- Two of these show a fitter when a robot's swivel axis stands at zero: one on the fixed drum, one on the turning shoulder, tip to tip.
- Each is held by two M3 button-head screws, 6 mm apart on a level line. The two screw lines are 16 mm apart in height.
- The tips must come close without touching as they pass.
- The drum's seat is slightly curved, about 93 mm in radius; the shoulder's is flat and lies about 8 mm further in.
- No load beyond a knock from a glove. Spatter and fume.
- 600 a year.

A mark that is only read needs a sharp outline and little else. I cut it by laser from 2 mm DC01 sheet; at this size many nest in one sheet, and no tool is needed. Tumbling takes off the burr, and blackening makes it stand out from a light painted casting.

The plate is 13 wide, which covers both 3.4 mm holes and the screw heads. On the curved drum its ends stand off by only 6.5² / (2 × 93) = 0.2 mm, so it stays flat.

The tip reaches 7.4 from the screw line. Two of them facing each other leave 16 − 2 × 7.4 = 1.2 mm, close enough to compare by eye. The tip is rounded to 0.4 mm, so that it doesn't cut a hand. Since the two plates lie at different depths, they have to be read square on.

The part in build123d (millimetres):

```python
"""Zero pointer."""

import math
from build123d import *

NEAR, FAR = -1, 1
SIDES = (NEAR, FAR)
CLEARANCE = {3: 3.4, 4: 4.5, 5: 5.5, 6: 6.6, 8: 9}
POINTER_T = 2
POINTER_PITCH = 6


def polar(r, angle):
    return r * math.cos(math.radians(angle)), r * math.sin(math.radians(angle))


def outline(circles, grow=0):
    """The face inside a band laid anticlockwise round circles (u, v, r); a negative r is a hollow corner."""
    circles = [(Vector(u, v), r + grow) for u, v, r in circles]
    normals = []
    for (a, ra), (b, rb) in zip(circles, circles[1:] + circles[:1]):
        normals.append(math.degrees(math.atan2((b - a).Y, (b - a).X) - math.acos((ra - rb) / (b - a).length)))
    edges = []
    for k, (centre, r) in enumerate(circles):
        come, go = normals[k - 1], normals[k]
        turn = (go - come) % 360 if r >= 0 else -((come - go) % 360)
        if r:
            edges.append(Edge.make_three_point_arc(*(centre + Vector(*polar(r, come + turn * t)) for t in (0, 0.5, 1))))
        after, r_after = circles[(k + 1) % len(circles)]
        edges.append(Edge.make_line(centre + Vector(*polar(r, go)), after + Vector(*polar(r_after, go))))
    return Face(Wire(edges))


POINTER_HOLES = [(s * POINTER_PITCH / 2, 0) for s in SIDES]


def pointer_blank():
    with BuildSketch() as blank:
        add(outline([(-5.5, -3, 1), (5.5, -3, 1), (5.5, 3, 1), (0, 7, 0.4), (-5.5, 3, 1)]))
        with Locations(*POINTER_HOLES):
            Circle(CLEARANCE[3] / 2, mode=Mode.SUBTRACT)
    return blank.face()


with BuildPart() as pointer:
    extrude(pointer_blank(), POINTER_T)

result = pointer.part
```
